The removable end of a split current transformer carries a short core that bridges the two legs of a fixed core. Please design it. Datum is the window's centre, mm.

The legs end at y = -61 in ground faces, 12 x 18, centred on x = ±56. The gap at each may be 0.02 at most. Two springs press on the back of our part at x = ±21.8 with about 20 N each, and need 6.8 between it and a wall at y = -90. Guide ribs 19.4 apart let it float.

Two steel screws, 4 in diameter, cross the case at (±63.5, -76.5). They can be touched from outside, so the core must clear them by at least 1.5 and be insulated on that side. Flux is 0.22 T at 50 Hz. 20,000 a year, used indoors.

The part has to carry the same flux as the legs, so it keeps their 12 x 18 mm section. It is cut from a wound ring of grain-oriented strip, with the grain running round the bends, and its two faces are ground flat to meet the legs.

The shape is a shallow U, 124 mm wide and 22 mm high, with its back at y = -83 to leave the springs their room. The wound corners have radii of 5 mm inside and 17 mm outside. The large outer radius makes space for the screws: a screw's axis is 21.3 mm from the corner's centre, so 21.3 - 17 - 2 leaves 2.3 mm.

An epoxy coat of 0.2 mm insulates everything but the ground faces, which are masked. The coated core is 18.4 mm thick and floats freely between the ribs.

CAD program (build123d, mm):

```python
"""Closing core."""

from build123d import *

WINDOW_X, WINDOW_Y = 40, 60  # from the window's middle; it takes bars to 100 x 10
LEG = 32
CORE_T = 12
CORE_W = 18
CORE_R = 5
CORE_PROUD = 1
LEG_X = WINDOW_X + LEG / 2
CORE_TOP, CORE_BOTTOM, CORE_CUT = 64, -71, -WINDOW_Y - CORE_PROUD  # inner faces, and the ground joint


def core_ring(grow=0):
    width, height = 2 * LEG_X - CORE_T, CORE_TOP - CORE_BOTTOM
    with BuildSketch() as ring:
        with Locations((0, CORE_BOTTOM + height / 2)):
            for out, mode in ((CORE_T + grow, Mode.ADD), (-grow, Mode.SUBTRACT)):
                RectangleRounded(width + 2 * out, height + 2 * out, CORE_R + out, mode=mode)
    return ring.sketch


keep = -1
stock = 0

with BuildPart() as half:
    extrude(core_ring(), CORE_W / 2, both=True)
    split(bisect_by=Plane((0, CORE_CUT - keep * stock, 0), z_dir=(0, keep, 0)))

result = half.part
```
